- Joins rotor, sun pinion, brake and encoder in a robot's shoulder motor. Speed 3,000 rpm; 5.7 Nm peak at the pinion, reversing.
- Datum: front face of the front bearing, positive to the rear.
- Pinion: 12 bore, from −24.8 to −8, keyed 4 × 4 × 10.
- Shaft seal for a 15 shaft, from −5.5 to −0.5.
- Two bearings, 15 bore, 5 wide, at 0 and 43; inner rings 17.9 outside. The front one goes on over the seal's track.
- Rotor: 26 bore, from 9 to 39, bonded.
- Brake hub: 12 bore, from 54 to 66, keyed 4 × 4 × 10; 2.5 Nm.
- Encoder disc: 8 bore, 6 deep, seats at 69.5; an M3 screw holds it.
- Yearly need: 360.

Every seat is set by a bought part, so the work lies in the steps between them. The shaft is turned from C45 from both ends. Journals, seal track and pinion seat are then ground, because a lip seal at 2.4 m/s needs a smooth track.

The pinion seat is 12.03 mm, a 0.03 mm press fit that stops the key from working loose as torque reverses. Even at the 9.5 mm left under the keyway, 5.7 Nm gives only 34 MPa of shear. The seal track is 14.97 mm and the journals are 15.01 mm, so the front bearing slides over the track without marking it.

The shoulders behind the bearings are 17.6 mm, just under the inner rings, and keep clear of the bearing seals. A 29 mm collar stops the rotor, whose seat is 0.05 mm small for the adhesive. The tail steps down to 8 mm, with a shoulder for the encoder disc and an M3 thread in its end.

CAD program (build123d, mm):

```python
"""Rotor shaft. z runs to the rear, and the front face of the front bearing lies at z = 125."""

import math
from build123d import *

EDGE = 0.5  # lead-in on bores and spigots, and the break on edges that a hand meets
SLIP, TIGHT = 0.03, 0.01  # off the seal track, onto a bearing journal
PITCH = {3: 0.5, 4: 0.7, 5: 0.8, 6: 1.0, 8: 1.25, 10: 1.5, 12: 1.5}
CORE = {3: 2.5, 4: 3.3, 5: 4.2, 6: 5.0, 8: 6.8, 10: 8.5, 12: 10.5}
STACK_Z = 134
STACK = 30
WINDING = 6
AIR = 3
ROTOR_BORE = 26
MOTOR_BEARING = (15, 17.9, 24, 5)  # 6802-2RS: bore, inner ring, outside, width
FRONT_FACE_Z, REAR_FACE_Z = STACK_Z - WINDING - AIR, STACK_Z + STACK + WINDING + AIR
FRONT_BEARING_Z, REAR_BEARING_Z = FRONT_FACE_Z, REAR_FACE_Z - MOTOR_BEARING[3]
FRONT_HUB_Z = FRONT_BEARING_Z + MOTOR_BEARING[3]
SEAL_TRACK_D = MOTOR_BEARING[0] - SLIP
SHAFT_END_D, SHAFT_FRONT_Z, KEY, KEY_Z = 12, 103, (4, 4, 10), (110, 185)
KEY_DEPTH = 2.5  # DIN 6885
PINION_Z = 117
PINION_TIGHT = 0.03
BRAKE_Z = 178
BRAKE_L = 16
ENCODER_Z = BRAKE_Z + BRAKE_L
ENCODER_BORE = 8
DISC_Z, DISC_L, DISC_END, DISC_THREAD = ENCODER_Z + 0.5, 7, 1, 8  # a screw clamps the code disc against a shoulder of the shaft
TAIL_Z = DISC_Z + DISC_L - DISC_END - 0.3
DOWN = (Align.CENTER, Align.CENTER, Align.MAX)


def section(*points):
    """Half the section of a round piece, through (diameter, z); a third number chamfers that corner."""
    with BuildSketch(Plane.XZ) as sketch:
        Polygon(*[(p[0] / 2, p[1]) for p in points], align=None)
        for d, z, size in (p for p in points if len(p) == 3):
            chamfer(sketch.vertices().sort_by_distance((d / 2, z, 0))[0], size)
    return sketch.sketch


def turned(points):
    """A body of revolution through (radius, z)."""
    with BuildPart() as body:
        revolve(section(*[(2 * r, z) for r, z in points]), Axis.Z)
    return body.part


def on(z, points, facing=1):
    """Places on a level face that looks up (1) or down (-1)."""
    return Locations(*[Location((*p, z), (0 if facing > 0 else 180, 0, 0)) for p in points])


def bore(d, depth):
    """A flat-bottomed hole into the face at the current places."""
    Cylinder(d / 2, depth, align=DOWN, mode=Mode.SUBTRACT)


def drilled(d, depth):
    """A blind hole that ends in the drill's point."""
    add(turned([(0, 0), (d / 2, 0), (d / 2, -depth), (0, -depth - d / 2 * math.tan(math.radians(20)))]), mode=Mode.SUBTRACT)


def tapped(d, depth):
    """A blind thread, with its core hole two pitches deeper."""
    bore(d, depth)
    drilled(CORE[d], depth + 2 * PITCH[d])


nose, end, journal, seat, stop, tail = SHAFT_END_D + PINION_TIGHT, SHAFT_END_D - 0.02, MOTOR_BEARING[0] + TIGHT, ROTOR_BORE - 0.05, 17.6, ENCODER_BORE - 0.02
with BuildPart() as shaft:
    revolve(section((0, SHAFT_FRONT_Z), (nose, SHAFT_FRONT_Z, EDGE), (nose, PINION_Z), (SEAL_TRACK_D, PINION_Z, EDGE), (SEAL_TRACK_D, FRONT_BEARING_Z),
                    (journal, FRONT_BEARING_Z), (journal, FRONT_HUB_Z), (stop, FRONT_HUB_Z), (stop, STACK_Z - 3),
                    (29, STACK_Z - 3), (29, STACK_Z), (seat, STACK_Z), (seat, STACK_Z + STACK + 1, EDGE), (stop, STACK_Z + STACK + 1), (stop, REAR_BEARING_Z),
                    (journal, REAR_BEARING_Z), (journal, BRAKE_Z - 1, EDGE), (end, BRAKE_Z - 1), (end, DISC_Z, EDGE), (tail, DISC_Z), (tail, TAIL_Z, EDGE), (0, TAIL_Z)), Axis.Z)
    with BuildSketch(Plane.YZ.offset(SHAFT_END_D / 2 - KEY_DEPTH)):
        with Locations(*[(0, z) for z in KEY_Z]):
            SlotOverall(KEY[2], KEY[0], rotation=90)
    extrude(amount=KEY[1], mode=Mode.SUBTRACT)
    with on(TAIL_Z, [(0, 0)]):
        tapped(3, DISC_THREAD)

result = shaft.part
```
